This is the front half of a drone camera's tilting housing, with zero at the middle of the pivot axis, x along that axis, y up and z along the line of sight. The back half meets it at z = 0, with holes for 1.4 × 5 mm screws at (7.8, 4.6) and (−7.8, −4.6) whose heads seat at z = −1.1; the camera has an 11 mm square board with its front at z = 3.6, an 8.6 mm square lens holder to z = 7 and an 8.6 mm round lens to z = 10.6. Pins 4.9 mm across enter from both sides to x = ±9.8, and friction rings need the housing's ends at x = ±11.4; a fixed bridge, 8.55 mm behind the axis and 2.1 to 3.2 mm below it, must be cleared from 5° up and must stop the housing at 104° down. It works dry, and 100,000 are made a year.

Parting the housing through the pivot axis gives each half half of the 5.2 mm pin bores, so neither mould needs a slide for them. The material is black ABS, 1.1 mm thick.

The barrel's radius is 8.5 mm. The bridge's nearest corner is √(8.55² + 2.1²) = 8.8 mm from the axis, so the barrel turns past it with 0.3 mm to spare. A tapered snout stands out of the barrel. Its lower side, about 7.5 mm from the line of sight where it touches, lands on the bridge at 104°.

The snout's face is at z = 11, so the lens sits 0.4 mm behind it in an 8.8 mm hole. Four ribs end at z = 3.6 to carry the board. Their inner ends flank the square lens holder and keep the picture upright. The play on each side is 0.06 mm at the board, and the ribs' draft narrows it to 0.02 mm at the holder's front. Two 3.4 mm posts take the screws.

CAD program (build123d, mm):

```python
"""Camera front."""

import math
from build123d import *

WALL = 1.1
DRAFT, BOSS_DRAFT = 1.0, 0.6
PLAY = 0.2
PILOT_D = 1.1
POST_D = 3.4
MIDDLE = 5
BARREL_R, BARREL_HALF, LENS_D, FACE_Z = 8.5, 11.4, 8.6, 11.0
SNOUT_ROWS = [(3.0, 9.8, 7.7), (FACE_Z, 7.8, 6.9)]  # z, half width, half height
CAMERA_SCREWS = [(7.8, 4.6), (-7.8, -4.6)]
MODULE_Z = 3.6
PIN_D = 5.0
HOLDER_HALF = 4.3


def tan(degrees):
    return math.tan(math.radians(degrees))


def box_plan(x0, x1, y0, y1):
    return [(x0, y0), (x1, y0), (x1, y1), (x0, y1)]


def outline(points, r=0.0, inset=0.0, z=0.0):
    """A sketch square to z through corners (x, y) or (x, y, radius), drawn in by inset."""
    if sum(a[0] * b[1] - a[1] * b[0] for a, b in zip(points, [*points[1:], points[0]])) < 0:
        points = points[::-1]
    corners = []
    for k, p in enumerate(points):
        before, here, after = (Vector(q[0], q[1], z) for q in (points[k - 1], p, points[(k + 1) % len(points)]))
        u, v = (here - before).normalized(), (after - here).normalized()
        turn = math.atan2(u.cross(v).Z, u.dot(v))
        inward = Vector(-u.Y - v.Y, u.X + v.X).normalized()
        here += inward * (inset / math.cos(turn / 2))
        radius = p[2] if len(p) > 2 else r
        if radius:
            radius = max(radius - math.copysign(1, turn) * inset, 0.2)
            reach, rise = radius * math.tan(abs(turn) / 2), radius * (1 / math.cos(turn / 2) - 1)
            corners.append((here - u * reach, here + inward * math.copysign(rise, turn), here + v * reach))
        else:
            corners.append((here,))
    edges = []
    for corner, following in zip(corners, [*corners[1:], corners[0]]):
        edges += [Edge.make_three_point_arc(*corner)] if len(corner) > 1 else []
        edges.append(Edge.make_line(corner[-1], following[0]))
    return Face(Wire(edges))


def lofted(sketches, ruled=True):
    return Solid.make_loft([s.outer_wire() for s in sketches], ruled)


def drafted(points, z0, z1, r=0.0, inset=0.0, draft=DRAFT):
    """The outline at z0, drawn to z1 and narrowing on the way."""
    return lofted([outline(points, r, inset, z0), outline(points, r, inset + abs(z1 - z0) * tan(draft), z1)])


def peg(at, d, z0, z1, draft=DRAFT):
    """A round boss or core pin, d across at z0 and narrowing toward z1."""
    plane, high = Plane((*at, z0), x_dir=(1, 0, 0), z_dir=(0, 0, 1 if z1 > z0 else -1)), abs(z1 - z0)
    return Solid.make_cone(d / 2, d / 2 - high * tan(draft), high, plane) if draft else Solid.make_cylinder(d / 2, high, plane)


def turned(profile, at=(0, 0)):
    """A solid of revolution about an axis along z, from (radius, z) corners."""
    return Solid.revolve(Face(Wire.make_polygon([(r, 0, z) for r, z in profile])), 360, Axis.Z).moved(Pos(*at))


def boss(at, d, tip, root):
    """A boss or counterbore that is d across at its tip and widens toward its root."""
    return peg(at, d, tip, root, -BOSS_DRAFT)


def pilot(at, mouth, tip):
    """The pilot hole for a screw whose point reaches tip, with a lead-in."""
    way, lean = math.copysign(1, tip - mouth), abs(tip - mouth) / 2 * tan(DRAFT)
    return turned([(0, mouth - way), (0.75, mouth - way), (0.75, mouth), (PILOT_D / 2 + lean, mouth + way * 0.3), (PILOT_D / 2 - lean, tip + way * 0.6), (0, tip + way * 0.6)], at)


def rib(a, b, z0, z1, thick=WALL):
    """A wall from a to b, that thick at its free edge z1."""
    along = (Vector(*b) - Vector(*a)).normalized()
    side = Vector(-along.Y, along.X) * (thick / 2)
    return drafted([tuple(p)[:2] for p in (Vector(*a) - side, Vector(*b) - side, Vector(*b) + side, Vector(*a) + side)], z1, z0, draft=-BOSS_DRAFT)


def clipped(features, skin):
    """Bosses and ribs, ended inside the wall that they stand on."""
    return [solid for feature in features for solid in (feature & skin).solids()]


def camera_skin(way, inset=0.0):
    """The front (1) or back (-1) half of the camera housing."""
    barrel = Solid.make_cylinder(BARREL_R - inset, 40, Plane((-20, 0, 0), x_dir=(0, 0, -way), z_dir=(1, 0, 0)))
    solid = (barrel & drafted(box_plan(-BARREL_HALF, BARREL_HALF, -12, 12), 0, way * 12, inset=inset, draft=BOSS_DRAFT)).solid()
    if way < 0:
        return solid
    (z0, w0, h0), (z1, w1, h1) = SNOUT_ROWS
    rows = [(z0 - 1, w0 + 0.25, h0 + 0.1, 0), (z1 - 0.6 - inset, w1 + 0.15, h1 + 0.06, 0), (z1 - inset, w1, h1, 0.4)]
    return solid + lofted([outline(box_plan(-w, w, -h, h), 2.4, inset + drawn, z) for z, w, h, drawn in rows])


def pivot_bore():
    return Solid.make_cylinder(PIN_D / 2 + 0.1, 40, Plane((-20, 0, 0), z_dir=(1, 0, 0)))


with BuildPart() as front:
    add(camera_skin(1))
    add([camera_skin(1, WALL), pivot_bore()], mode=Mode.SUBTRACT)
    # four ribs carry the module's board, and clock it by the flats of its lens holder
    rests = [rib((x, side * (HOLDER_HALF + 0.06)), (x, side * 9), FACE_Z, MODULE_Z) for side in (1, -1) for x in (3.2, -3.2)]
    add(clipped([*(boss(at, POST_D, 0, FACE_Z) for at in CAMERA_SCREWS), *rests], camera_skin(1, WALL / 2)))
    with BuildSketch(Plane.XY.offset(FACE_Z)):
        Circle(LENS_D / 2 + 1)
    extrude(amount=-0.2, mode=Mode.SUBTRACT)
    add([peg((0, 0), LENS_D + PLAY, FACE_Z - 1.6, FACE_Z + 1, 0), *(pilot(at, 0, MIDDLE - WALL) for at in CAMERA_SCREWS)], mode=Mode.SUBTRACT)

result = front.part
```
